On the forearm of a powered arm, two hoses end and their contents must be sorted, under cover; 20 arms are built a year. From the elbow axis at the outer face of the 10 mm forearm rail (x along the forearm, y up, z out), the upper hose's cuff sits at (−33, 2, 110) with its axis toward (122, 8, 46), and the lower one's at (−26, −66, 110) toward (122, −34, 46); both cuffs have spigots 25 mm across and 8 mm long. Five 5 mm air lines arrive in the upper hose and leave upward, outward and forward, a 3.5 mm lead goes on into the lower hose, the rail takes M4 screws from its inner side at (96, −5), (96, 12) and (116, 4), and the upper hose flexes as the elbow bends through 120°.

Two hose ends, a branch and a hidden passage between them would make several joined boxes. Printed in PA12 they are one piece, and three screws hold it all.

Each hose gets an eight-sided pod, 46 × 52 mm outside with 2 mm walls, lying along the hose's own axis so that the cuff enters straight. The cuffs are glued into 25.5 mm bores. Where the pods meet, an opening lets the lead cross from upper to lower without coming outside.

The air lines leave through a 16 mm spout with 3 mm walls. Five 5 mm tubes side by side need a circle of about 13.5 mm, so they pass freely.

The foot on the rail is 38 × 32 mm. Its lowest 11 mm stay solid round the M4 inserts, because that is where the pull of the flexing hose comes in. Above that it is hollow, up to 39 mm above the rail, which leaves 3 mm of the foot to close the front end of the upper pod. A hollow that ran to 44 mm, 2 mm past the foot's top, would cut a slit of about 2 × 24 mm through that end, and the contents must lie under cover.

CAD program (CadQuery, mm):

```python
"""Pods. x runs along the forearm from the elbow axis, y up, z out; the rail's outer face is at z = 180."""

import math
import cadquery as cq

INSERT_LENGTH = {2: 3, 3: 6, 4: 6, 5: 8, 6: 10}
BAR = 10
BAR_OUT = 170
CUFF_SPIGOT = 8
RAIL_WIDTH = 36
POD_BOLTS = [(96, -5), (96, 12), (116, 4)]
UPPER_POD, LOWER_POD = ((-33, 2, 290), (122, 8, 226)), ((-26, -66, 290), (122, -34, 226))
POD_SIZE, POD_BEVEL, POD_WALL, POD_NOSE, FAN_AT, FAN_WAY, FAN_D = (46, 52), 11, 2, 10, 66, (0.62, 0.45, 0.64), 16
CUFF_BORE = 25.5
Y = cq.Vector(0, 1, 0)
Z = cq.Vector(0, 0, 1)


def post(d, at, way, length):
    return cq.Workplane(cq.Plane(origin=at, normal=way)).circle(d / 2).extrude(length)


def insert_hole(size, at, way):
    """For a heat-set insert; way points out of the face."""
    return post(size + 1, at, -way, INSERT_LENGTH[size] + 2)


def prism(width, height, r, at, start, end, plane):
    """An oblong with corner radius r, laid on the plane, from start to end along its normal."""
    block = cq.Workplane(plane).workplane(offset=start).center(*at).rect(width, height).extrude(end - start)
    return block.edges(cq.selectors.ParallelDirSelector(plane.zDir)).fillet(r) if r else block


def octagon(width, height, bevel):
    w, h = width / 2, height / 2
    half = [(w, bevel - h), (w, h - bevel), (w - bevel, h), (bevel - w, h)]
    return [(s * x, s * y) for s in (1, -1) for x, y in half]


def pod_plane(pod):
    """At a pod's rear end: z along it, y up, x inward."""
    along = (cq.Vector(*pod[1]) - cq.Vector(*pod[0])).normalized()
    return cq.Plane(origin=pod[0], xDir=Y.cross(along), normal=along)


def pod_loft(plane, *sections):
    """Octagons (z, less) along a pod, each smaller than the pod's size by less all round."""
    width, height = POD_SIZE
    wires = []
    for z, less in sections:
        points = octagon(width - 2 * less, height - 2 * less, POD_BEVEL - 0.55 * less)
        wires.append(cq.Wire.makePolygon([plane.toWorldCoords((x, y, z)) for x, y in points], close=True))
    return cq.Workplane(obj=cq.Solid.makeLoft(wires, True))


def fan_spot():
    """Where the five air lines leave the upper pod, and which way."""
    plane = pod_plane(UPPER_POD)
    way = plane.yDir * FAN_WAY[0] - plane.xDir * FAN_WAY[1] + plane.zDir * FAN_WAY[2]
    return plane.toWorldCoords((0, 0, FAN_AT)), way


def make_pods():
    width, height = POD_SIZE
    fan_at, fan_way = fan_spot()
    rail = cq.Plane.XY()
    planes = [(pod_plane(pod), math.dist(*pod)) for pod in (UPPER_POD, LOWER_POD)]
    upper, upper_length = planes[0]

    pods = cq.Workplane()
    for plane, length in planes:
        pods = (
            pods.union(pod_loft(plane, (0, 5), (POD_NOSE, 0), (length - 10, 0), (length, 6)))
            .union(prism(14, 4, 1, (0, height / 2), 16, 42, plane))
            .union(prism(3, 16, 1, (-width / 2, 0), 22, length - 40, plane))
        )
    pods = (
        pods.union(prism(38, RAIL_WIDTH - 4, 5, (106, 4), BAR_OUT + BAR, 222, rail))
        .union(post(FAN_D + 6, fan_at, fan_way, 39))
        .union(post(11, upper.toWorldCoords((0, height / 2, 34)), upper.yDir, 10))
    )

    for plane, length in planes:
        pods = pods.cut(
            pod_loft(plane, (CUFF_SPIGOT + 2, POD_WALL), (length - 11, POD_WALL), (length - POD_WALL, 7.5))
        ).cut(post(CUFF_BORE, plane.origin, plane.zDir, POD_NOSE + 1))
    # the foot's last 3 mm close the upper pod's front end
    pods = pods.cut(prism(32, RAIL_WIDTH - 10, 3, (106, 4), BAR_OUT + BAR + 11, 219, rail))
    # the 3.5 mm lead passes to the lower pod
    pods = pods.cut(
        prism(width - 2 * POD_BEVEL - 2, 14, 0, (0, 2 - height / 2), 0.7 * upper_length, upper_length - 11, upper)
    )
    pods = pods.cut(post(FAN_D, fan_at, fan_way, 45))
    for x, y in POD_BOLTS:
        pods = pods.cut(insert_hole(4, (x, y, BAR_OUT + BAR), -Z))
    return pods


result = make_pods()
```
